- Charges the paint as it leaves an air-spray head: it gives off a corona from its end, in the middle of the jet.
- Datum: the front face of the fluid tip, bore 1.8 mm. All positions are with the paint valve shut.
- It is held in a resistor whose front lies 12.5 mm behind the datum and has a crimp sleeve 0.6 mm in bore and 2 mm deep.
- On the way it passes a close 0.6 mm hole in the moving needle.
- When spraying, the needle and everything in it sit 2.4 mm further back. The end must then still be 5 mm clear of the tip.
- The air cap's horns end 8.5 mm ahead of the datum; nothing may stand beyond them.
- Abrasive, solvent-borne paint; up to 200 microamperes.
- 240 a year, plus spares.

Corona starts where the field is sharpest, so the wire ends in a point: 0.6 mm tapering to 0.1 over 1.5 mm. The 0.1 mm flat is less easily bent than a needle-sharp end.

Stainless 316 wire resists paint and solvent and crimps well. At 0.6 mm it fits the sleeve and the needle's hole as drawn, and leaves 2.3 mm2 of the fluid tip's bore for paint.

Length follows from the two limits. When shut, the end lies 0.5 mm behind the horns, 8 mm ahead of the datum. Drawn back 2.4 mm it stands 5.6 mm clear, over the 5 asked. Adding the 12.5 mm to the resistor and 2 mm of crimp gives 22.5 mm.

The 0.5 mm is for tolerances. With its end level with the horns, a wire cut 0.1 mm too long would stand 0.1 mm beyond them, and a flat surface would then land on the point and could push it in. Toward the tip, 0.6 mm is left.

It is cut from straight wire and pointed in a collet, with no other feature, so the wire itself costs little; a worn one is changed together with the resistor that it is crimped to.

The part in FreeCAD (millimetres):

```python
"""Electrode. z = 0 is its pointed end, and z runs back toward the resistor; the fluid tip's front face is at z = 8.

ELECTRODE_Z and NEEDLE_RESISTOR_Z count from the spray head's own zero, 51.5 behind that face.
"""

import FreeCAD as App
import Part
from FreeCAD import Vector

ELECTRODE_Z = -59.5  # 0.5 behind the ends of the air cap's horns
NEEDLE_RESISTOR_Z = -39

ELECTRODE_D, ELECTRODE_IN, ELECTRODE_POINT = 0.6, 2, 1.5
ELECTRODE_L = NEEDLE_RESISTOR_Z + ELECTRODE_IN - ELECTRODE_Z

point = Part.makeCone(0.1 / 2, ELECTRODE_D / 2, ELECTRODE_POINT)
wire = Part.makeCylinder(ELECTRODE_D / 2, ELECTRODE_L - ELECTRODE_POINT, Vector(0, 0, ELECTRODE_POINT))

result = wire.fuse(point).removeSplitter()
Part.show(result)
```
